Carriages run behind a wall that glass panes lean on, in spray. This guard closes one bay behind and above them, so that nobody reaches in and water returns to a trough.

Heights are from the floor; depths run forward from the middle posts' front face.

- The posts stand 2,040 mm apart. They have M5 threads 1,000 mm each side of mid-bay, at heights 540, 730 and 1,200. A cable tray shares those at 730.
- The wall's uprights, on the same spacing, lean back 6 degrees. Their rear face is 400 mm forward at height 1,344. Each has an M5 thread at 1,364, also 1,000 mm from mid-bay. They are 80 mm wide, and the wall's sheets stand 100 mm in front of their rear face.
- The trough's rear edge is 7 mm forward, at height 425. From there its floor falls forward at 18 degrees, with its 1.9 mm of sheet above that line.
- The carriages' tops pass at height 900. Their motors' rear ends pass 91 mm forward, from height 446 up.
- Guards of neighbouring bays share the post between them.
- 60 a year are needed.

One folded sheet can be back, lid and drip edge together, with no seam for water to find. I take 1.9 mm DC01, laser-cut, folded and powder-coated. The inside radius is 2.6 mm, since folds this long take a wider die.

The back lies on the posts up to height 1,310. From there the lid runs forward and rises 34 mm to the uprights, so water on top of it runs away from the wall. A 40 mm lip, folded to the uprights' lean, takes the two upper screws. At the foot the sheet turns 42 mm forward and ends at height 421. That is 35 mm inside the trough's rear edge and 5 mm above its floor, so it drips into the trough.

The length is 2,038 mm, which leaves 2 mm between neighbours on a shared post. The eight holes for the frame's threads are 6.6 mm for M5, to take up errors of a welded frame.

Hands could get in at two places, above the lip and under the foot:

- Between the uprights, the lip alone would leave 100 mm open to the wall's sheets. The carriages pass 480 mm under the lip's top edge, and ISO 13857 asks for 850 mm behind a slot this wide. The lid's 400 mm do not count, since a tall person can lean over it. The guard slides in lengthwise behind the uprights, so it cannot reach between them itself. I ask the wall's designer for an angle of the same sheet, 1,950 mm long: a 35 mm leg on the lip's front, and a 97 mm leg forward from the lip's top edge. That leaves 3 mm to the sheets and 5 mm at each end. Five M5 screws go in from behind, through 5.5 mm holes in the lip, 450 mm apart and 20 mm under its top edge, into clinch nuts in the angle's short leg. One angle in four needs a 10 mm notch for a cable that rises there. Without its angle the guard does not keep hands out, so the machine must not run before all are on.
- A foot that ended 30 mm forward at height 440 would leave 20 mm open above the trough, and the motors would pass 60 mm from it. ISO 13857 asks for 120 mm. This foot leaves 5 mm, and the motors pass 55 mm from it. Even if the welded frame's errors open that to 8 mm, 20 mm of distance is enough.

The part in CadQuery (millimetres):

```python
"""Splash wall.

x runs from mid-bay and z from the floor; y runs backward, with the posts' front face at y = 585.
"""

from math import cos, radians, sin
import cadquery as cq

TRANSPORT = 760
LEAN = 6
T2 = 1.9
T3 = 3.04
LONG_FOLD = 2.6  # inside radius of long folds, which take a wider die
WALL_CLEAR = 6.6
SEAM = 2
POST = (80, 80, 5)
STILE = (80, 60, 4)
WALL_RAIL = (40, 40, 5)
FRAMES = (6770, 4730, 2690, 690)
MID_POST_Y = 625
SPLASH_TOP = 1310
SPLASH_KNEE = 480
SPLASH_LIP = (543, 421)  # 5 above the trough's floor, which keeps fingers from the motors
SPLASH_LID_V = (600, 640)
SPLASH_HOLES = [(x, z) for x in (-1, 1) for z in (540, 1200)]
TRAY_HOLES = [(x, 730) for x in (-1, 1)]
ANGLE_HOLES, ANGLE_CLEAR = (-900, -450, 0, 450, 900), 5.5  # for the angle that closes the gap to the wall's sheets
PANEL_N = 20
WALL_RAIL_N = PANEL_N + T3 + WALL_RAIL[0] / 2
STILE_N = WALL_RAIL_N + (WALL_RAIL[0] + STILE[1]) / 2
STILE_REAR = STILE_N + STILE[1] / 2
S, C = sin(radians(LEAN)), cos(radians(LEAN))
OUT = (0, -C, S)


def world(n, v):
    """y and z of a point that lies n behind the leaning glass and v up along it, from height 760."""
    return n * C + v * S, TRANSPORT - n * S + v * C


def mid(span):
    return (span[0] + span[1]) / 2


def folded(line, width, t, r):
    """A sheet that is folded along line, drawn in (y, z), with the metal on its left and the inside radius r."""
    points = [cq.Vector(*p) for p in line]
    ways = [(b - a).normalized() for a, b in zip(points, points[1:])]
    lefts = [cq.Vector(-w.y, w.x) for w in ways]
    mitres = [lefts[0], *((a + b) * (1 / (1 + a.dot(b))) for a, b in zip(lefts, lefts[1:])), lefts[-1]]
    skin = [p + m * t for p, m in zip(points, mitres)]
    sheet = (
        cq.Workplane("YZ", origin=(-width / 2, 0, 0))
        .polyline([(p.x, p.y) for p in points + skin[::-1]])
        .close()
        .extrude(width)
    )
    for corner, other, a, b in zip(points[1:], skin[1:], ways, ways[1:]):
        for point, radius in zip((corner, other), (r + t, r) if a.cross(b).z > 0 else (r, r + t)):
            sheet = sheet.edges("|X").edges(cq.selectors.NearestToPointSelector((0, point.x, point.y))).fillet(radius)
    return sheet


SPLASH_SCREW_X = 20
SPLASH_FACE = MID_POST_Y - POST[1] / 2


def guard(bay, foot, spots):
    """Closes a bay behind and above the carriages; the lip of its lid lies on the wall's uprights."""
    lid = [world(STILE_REAR, v) for v in SPLASH_LID_V]
    line = [*foot, (SPLASH_FACE, SPLASH_TOP), *((y + T2 * C, z - T2 * S) for y, z in lid)]
    screw_x = bay / 2 - SPLASH_SCREW_X
    face = cq.Workplane("XZ", origin=(0, SPLASH_FACE - T2, 0))
    lip = cq.Workplane(cq.Plane((0, *world(STILE_REAR, mid(SPLASH_LID_V))), (1, 0, 0), OUT))
    return (
        folded(line, bay - SEAM, T2, LONG_FOLD)
        .cut(face.pushPoints([(x * screw_x, z) for x, z in spots]).circle(WALL_CLEAR / 2).extrude(-T2))
        .cut(lip.pushPoints([(-screw_x, 0), (screw_x, 0)]).circle(WALL_CLEAR / 2).extrude(-T2))
        .cut(lip.pushPoints([(x, 0) for x in ANGLE_HOLES]).circle(ANGLE_CLEAR / 2).extrude(-T2))
    )


bay = FRAMES[0] - FRAMES[1]

result = guard(bay, [SPLASH_LIP, (SPLASH_FACE, SPLASH_KNEE)], SPLASH_HOLES + TRAY_HOLES)
```
